Air gripper body: cylinder below, jaw guide above. 1,500 a year, dusty shops, under 52 mm wide. Datum: centre of mounting face, z up, jaws along y.

- Jaws: flange 26.6 x 12.94, neck 14.92, soles at z 33.53, tops at 55.2; each 1,500 N, 80 N m.
- Piston: for an oval bore 36 x 46, 8 bar; crown z 17, lift 12.6. Its 20 mm cup stops at z 21. Rod 12, bush 14 x 8, O-ring 12 x 2.
- Base cover: 55.7 x 51 x 3.9, spigot 36.68 x 46.68 to z 7; M4 at (19.5, ±18.5), (-19.5, ±21.5); air at (9.5, ±24.5).
- Top cover: 32 x 30.5, R4, underside z 53.5; M2.5 at (±12, ±11.5).
- Mounting: M5 from above, M6 from below, (±19.5, ±33), the M5 through the M6 threads, whose cores are 5.1 when coated; dowels 5, (0, ±34); crosswise M6, y ±33, z 25, sleeves 9.
- Face +x: four M5 ports; switch grooves y ±5, mouth 5.2, undercut 6.4, depth 5.

The body must seal 8 bar, guide steel jaws and stay light, so it is milled from 7075 bar and hard anodised. The coat closes the slot by 0.03 mm; cut 13 mm high and 15 mm at the neck, it leaves the jaws 0.03 and 0.05 mm.

The lips over the flange are 7.5 mm thick, with 0.5 mm chamfers that clear the root of the jaw's neck.

At 51 mm wide, the bore leaves 2.5 mm under the switch grooves, 1.7 mm at the mouth. Its mouth is 0.4 mm wider per side, so the piston seal passes the lower air window untouched. A 19 mm boss under the roof holds bush and rod seal; it enters the piston's cup and stops it at z 21. The web between bore and guide is 3.4 mm: at 8 bar over the 27 mm slot, 0.8 x 27²/(2 x 3.4²) = 25 MPa.

The cylinder block is 80 mm long, enough for the mounting holes, under a 99 mm guide.

The model, in CadQuery:

```python
"""Housing."""

import math
import cadquery as cq

WIDTH = 51
HEIGHT = 54
GUIDE_LENGTH = 99  # over the convex ends
END_RADIUS = 130
BLOCK_LENGTH = 80  # the cylinder block under the guide
BLOCK_HEIGHT = 24
EDGE = 0.3  # chamfer on edges and mouths
PORT_FACE = WIDTH / 2
SLOT_FLOOR = 33.5
SLOT_WIDTH = 27
SLOT_HEIGHT = 13
NECK_WIDTH = 15
ROOT = 0.5  # radius in the loaded corners of hardened pieces, and the chamfer that clears it
TAP_DRILL = {2.5: 2.05, 3: 2.5, 4: 3.3, 5: 4.2, 6: 5}
DRILL_POINT = 140
MOUNT_X, MOUNT_Y = 19.5, 33
MOUNT_HEAD_D = 9
MOUNT_HEAD_DEPTH = 20
MOUNT_D = 5.4  # from the head's seat down to the thread; the coat leaves more than the 5.3 of ISO 273
MOUNT_THREAD = 6  # its core is 5.1 when coated, wider than the usual tap drill leaves, so that the M5 screws pass
MOUNT_THREAD_DEPTH = 14
DOWEL_Y, DOWEL_D, DOWEL_DEPTH, DOWEL_DRILL, DOWEL_DRILL_DEPTH = 34, 5, 8, 4.8, 9  # for ISO 8734 dowels
CROSS_Z, CROSS_HEAD_D = 25, 11.5
CROSS_D, CROSS_HEAD_DEPTH = 6.6, 14
SLEEVE_D, SLEEVE_DEPTH = 9, 2.1  # H7 seat for a centring sleeve ZBH-9
SEAT_EDGE = 0.2
PORT_THREAD = 5
PORT_Y, PORT_Z = 24.5, 14.5  # -y opens, +y closes
PORT_DEPTH, PORT_DRILL_DEPTH = 7, 9
PURGE_Y, PURGE_Z = 5.5, 41  # sealing air and grease
AIR_D, AIR_X = 2.7, 9.5  # drillings from the ports to the bore
WINDOW_D, WINDOW_HEIGHT, WINDOW_SHORT = 12, 1.6, 0.3  # join the drillings to the bore, and end so far from their axes
GROOVE_Y, GROOVE_TOP, GROOVE_MOUTH = 5, 36, 5.2
GROOVE_LIP = 1.8
GROOVE_WIDTH, GROOVE_DEPTH = 6.4, 5  # the undercut that the switches clamp in
RECESS_LENGTH, RECESS_DEPTH = 56, 4
SPIGOT_HEIGHT = 3
BASE_SCREW_X, BASE_SCREW_FRONT, BASE_SCREW_REAR = 19.5, 18.5, 21.5  # unequal in y, so the cover fits one way only
BASE_THREAD = 4
BASE_THREAD_DEPTH = 9.5
BASE_DRILL_DEPTH = 12
BORE_WIDTH, BORE_LENGTH = 36, 46
MOUTH_STEP, LEAD_ANGLE = 0.4, 30  # the mouth is so much wider a side, and keeps the piston seal off the lower window
STROKE = 12.6  # gives each jaw 10 mm after backlash, coats and tolerances
ROOF_GAP = 0.5  # for the air, over the raised piston
ARC_Y = (BORE_LENGTH - BORE_WIDTH) / 2  # centres of the oval's ends
PISTON_THICKNESS = 8.4
ROD_HOLE = 12.4
BUSH_D, BUSH_LENGTH, BUSH_SHOULDER = 14, 8, 1  # H7 seat for a polymer sleeve bearing to ISO 3547
ROD_GROOVE_D = 15.55
ROD_GROOVE_WIDTH = 2.4
BOSS_D, BOSS_LIP = 19, 1.1  # its end is the piston's upper stop
SPIGOT_Z = RECESS_DEPTH + SPIGOT_HEIGHT
PISTON_Z = SPIGOT_Z + WINDOW_HEIGHT
CROWN_Z = PISTON_Z + PISTON_THICKNESS
ROOF_Z = CROWN_Z + STROKE + ROOF_GAP
BUSH_Z = SLOT_FLOOR - BUSH_SHOULDER - BUSH_LENGTH
ROD_SEAL_Z = BUSH_Z - ROD_GROOVE_WIDTH / 2
BOSS_Z = BUSH_Z - ROD_GROOVE_WIDTH - BOSS_LIP
COVER_WIDTH, COVER_LENGTH, COVER_RADIUS = 32, 30.5, 4
COVER_RECESS = 0.5
COVER_PLAY = 0.3
COVER_SCREW_X, COVER_SCREW_Y = 12, 11.5
COVER_THREAD = 2.5
COVER_THREAD_MOUTH = 0.5  # the heads reach through the cover, and stay clear of this chamfer in the housing
COVER_Z = HEIGHT - COVER_RECESS
CORNERS = ((1, 1), (-1, 1), (-1, -1), (1, -1))
MOUNT_HOLES = [(i * MOUNT_X, j * MOUNT_Y) for i, j in CORNERS]
BASE_SCREWS = [(i * BASE_SCREW_X, j * (BASE_SCREW_FRONT if i > 0 else BASE_SCREW_REAR)) for i, j in CORNERS]
COVER_SCREWS = [(i * COVER_SCREW_X, j * COVER_SCREW_Y) for i, j in CORNERS]
DOWEL_HOLES = [(0, -DOWEL_Y), (0, DOWEL_Y)]
AIR_HOLES = [(AIR_X, -PORT_Y), (AIR_X, PORT_Y)]
AIR_DEPTH = PORT_FACE - AIR_X + AIR_D / 2
AIR_TOPS = (PORT_Z + AIR_D, ROOF_Z)
WINDOW_AT = cq.Vector(AIR_X, PORT_Y) - cq.Vector(AIR_X, PORT_Y - ARC_Y).normalized() * (WINDOW_D / 2 + WINDOW_SHORT)
WINDOWS = [(WINDOW_AT.x, -WINDOW_AT.y, PISTON_Z), (WINDOW_AT.x, WINDOW_AT.y, ROOF_Z)]  # their upper faces


def point_length(d):
    """How far a drill's point runs ahead of its full diameter."""
    return d / 2 / math.tan(math.radians(DRILL_POINT / 2))


def hole(*steps, mouth=EDGE, point=False):
    """The room of a stepped hole that runs down from z = 0: steps are (diameter, depth), mouth is its chamfer."""
    outline, top = [(0, 0), (steps[0][0] / 2 + mouth, 0)], mouth
    for d, depth in steps:
        outline += [(d / 2, -top), (d / 2, -depth)]
        top = depth
    outline.append((0, -top - point * point_length(steps[-1][0])))
    room = cq.Workplane("XZ").polyline(list(dict.fromkeys(outline))).close().revolve(360, (0, 0, 0), (0, 1, 0))
    return room.val()


def oval(z, less=0):
    """The outline of the bore at height z, smaller by `less` on every side."""
    return cq.Workplane(origin=(0, 0, z)).slot2D(BORE_LENGTH - 2 * less, BORE_WIDTH - 2 * less, 90)


def above(points, z):
    """Places for holes that are drilled downward from height z."""
    return cq.Workplane(origin=(0, 0, z)).pushPoints(points)


def under(points, z):
    """Places for holes that are drilled upward from height z."""
    plane = cq.Plane((0, 0, z), (1, 0, 0), (0, 0, -1))
    return cq.Workplane(plane).pushPoints([(x, -y) for x, y in points])


def on_side(y, z, side=1):
    """Places for a pair of holes in the port face (1) or the rear face (-1)."""
    plane = cq.Plane((side * PORT_FACE, 0, z), (0, side, 0), (side, 0, 0))
    return cq.Workplane(plane).pushPoints([(-y, 0), (y, 0)])


# Guide block with convex ends, on the cylinder block
corner_y = GUIDE_LENGTH / 2 - END_RADIUS + math.sqrt(END_RADIUS**2 - (WIDTH / 2) ** 2)
housing = (
    cq.Workplane(origin=(0, 0, BLOCK_HEIGHT))
    .moveTo(WIDTH / 2, -corner_y)
    .lineTo(WIDTH / 2, corner_y)
    .threePointArc((0, GUIDE_LENGTH / 2), (-WIDTH / 2, corner_y))
    .lineTo(-WIDTH / 2, -corner_y)
    .threePointArc((0, -GUIDE_LENGTH / 2), (WIDTH / 2, -corner_y))
    .close()
    .extrude(HEIGHT - BLOCK_HEIGHT)
    .union(cq.Workplane().box(WIDTH, BLOCK_LENGTH, BLOCK_HEIGHT, centered=(True, True, False)))
    .edges("<Z or >Z")
    .chamfer(EDGE)
)

# T-slot with its lead-ins, and the seat of the top cover
slot_roof = SLOT_FLOOR + SLOT_HEIGHT
slot_side = [
    (SLOT_WIDTH / 2, SLOT_FLOOR),
    (SLOT_WIDTH / 2, slot_roof),
    (NECK_WIDTH / 2 + ROOT, slot_roof),  # the lips clear the root of the jaw's neck
    (NECK_WIDTH / 2, slot_roof + ROOT),
    (NECK_WIDTH / 2, HEIGHT + 1),
]
housing = housing.cut(
    cq.Workplane("XZ")
    .polyline(slot_side + [(-x, z) for x, z in reversed(slot_side)])
    .close()
    .extrude(GUIDE_LENGTH, both=True)
)
for near, far in ((0, SLOT_WIDTH / 2 - EDGE), (SLOT_WIDTH / 2 - EDGE / 2, SLOT_WIDTH / 2 + EDGE / 2)):  # neck, roof and floor, then the sides
    housing = (
        housing.faces("%CYLINDER")
        .edges()
        .filter(lambda e: near <= abs(e.Center().x) < far and e.Center().z > BLOCK_HEIGHT + EDGE)
        .chamfer(EDGE)
    )
housing = housing.cut(
    cq.Workplane(origin=(0, 0, COVER_Z))
    .rect(COVER_WIDTH + 2 * COVER_PLAY, COVER_LENGTH + 2 * COVER_PLAY)
    .extrude(COVER_RECESS)
    .edges("|Z")
    .fillet(COVER_RADIUS + COVER_PLAY)
)
cover_hole = hole((COVER_THREAD, COVER_Z - SLOT_FLOOR - SLOT_HEIGHT), mouth=COVER_THREAD_MOUTH)
housing = housing.cut(above(COVER_SCREWS, COVER_Z).eachpoint(cover_hole, True))

# Recess for the base cover, and the oval bore with its wider mouth and two lead-ins
housing = housing.cut(cq.Workplane().box(WIDTH, RECESS_LENGTH, RECESS_DEPTH, centered=(True, True, False)))
for wider, start, end in ((MOUTH_STEP, RECESS_DEPTH, PISTON_Z), (0, PISTON_Z, ROOF_Z)):
    housing = housing.cut(oval(start, -wider).extrude(end - start))
    lead = MOUTH_STEP / math.tan(math.radians(LEAD_ANGLE))
    housing = housing.cut(oval(start, -wider - MOUTH_STEP).extrude(lead, taper=LEAD_ANGLE))
base_hole = hole((BASE_THREAD, BASE_THREAD_DEPTH), (TAP_DRILL[BASE_THREAD], BASE_DRILL_DEPTH), point=True)
housing = housing.cut(under(BASE_SCREWS, RECESS_DEPTH).eachpoint(base_hole, True))

# Boss of the rod guide: the bush goes in from below against a shoulder, and the seal's groove lies under it
housing = housing.union(
    cq.Workplane(origin=(0, 0, BOSS_Z)).circle(BOSS_D / 2).extrude(ROOF_Z - BOSS_Z).edges("<Z").chamfer(EDGE)
)
rod_hole = hole((BUSH_D, BUSH_Z + BUSH_LENGTH - BOSS_Z), (ROD_HOLE, SLOT_FLOOR - BOSS_Z))
housing = housing.cut(under([(0, 0)], BOSS_Z).eachpoint(rod_hole, True))
housing = housing.cut(
    cq.Workplane(origin=(0, 0, ROD_SEAL_Z)).circle(ROD_GROOVE_D / 2).extrude(ROD_GROOVE_WIDTH / 2, both=True)
)

# Mounting holes: upright, across, and for dowels
mount_hole = hole((MOUNT_HEAD_D, MOUNT_HEAD_DEPTH), (MOUNT_D, HEIGHT))
mount_thread = hole((MOUNT_THREAD, MOUNT_THREAD_DEPTH))
dowel_hole = hole((DOWEL_D, DOWEL_DEPTH), (DOWEL_DRILL, DOWEL_DRILL_DEPTH), point=True)
cross_hole = hole((CROSS_HEAD_D, CROSS_HEAD_DEPTH), (CROSS_D, WIDTH), mouth=SEAT_EDGE)
sleeve_seat = hole((SLEEVE_D, SLEEVE_DEPTH), mouth=SEAT_EDGE)
housing = (
    housing.cut(above(MOUNT_HOLES, HEIGHT).eachpoint(mount_hole, True))
    .cut(under(MOUNT_HOLES, 0).eachpoint(mount_thread, True))
    .cut(under(DOWEL_HOLES, 0).eachpoint(dowel_hole, True))
    .cut(on_side(MOUNT_Y, CROSS_Z).eachpoint(cross_hole, True))
    .cut(on_side(MOUNT_Y, CROSS_Z, -1).eachpoint(sleeve_seat, True))  # sleeve seats in the rear face
)

# Working ports, and their ways to the two sides of the piston
port = hole((PORT_THREAD, PORT_DEPTH), (TAP_DRILL[PORT_THREAD], PORT_DRILL_DEPTH), mouth=SEAT_EDGE, point=True)
housing = housing.cut(on_side(PORT_Y, PORT_Z).eachpoint(port, True))
housing = housing.cut(on_side(PORT_Y, PORT_Z).eachpoint(hole((AIR_D, AIR_DEPTH), mouth=0, point=True), True))
for place, top in zip(AIR_HOLES, AIR_TOPS):
    air_hole = hole((AIR_D, top - RECESS_DEPTH), mouth=0, point=True)
    housing = housing.cut(under([place], RECESS_DEPTH).eachpoint(air_hole, True))
for window in WINDOWS:
    housing = housing.cut(cq.Workplane(origin=window).circle(WINDOW_D / 2).extrude(-WINDOW_HEIGHT))

# Ports for sealing air and grease
purge_port = hole((PORT_THREAD, PORT_DEPTH), (TAP_DRILL[PORT_THREAD], PORT_FACE - SLOT_WIDTH / 2), mouth=SEAT_EDGE)
housing = housing.cut(on_side(PURGE_Y, PURGE_Z).eachpoint(purge_port, True))

# Sensor grooves, open toward the base
run = GROOVE_TOP - GROOVE_MOUTH / 2
for width, start, depth, taper in (
    (GROOVE_MOUTH, 0, GROOVE_DEPTH, 0),
    (GROOVE_WIDTH, GROOVE_LIP, GROOVE_DEPTH - GROOVE_LIP, 0),
    (GROOVE_MOUTH + 2 * SEAT_EDGE, 0, SEAT_EDGE, 45),
):
    housing = housing.cut(
        cq.Workplane("ZY")
        .workplane(offset=start - PORT_FACE)
        .pushPoints([(run / 2, -GROOVE_Y), (run / 2, GROOVE_Y)])
        .slot2D(run + width, width)
        .extrude(depth, taper=taper)
    )

result = housing
```
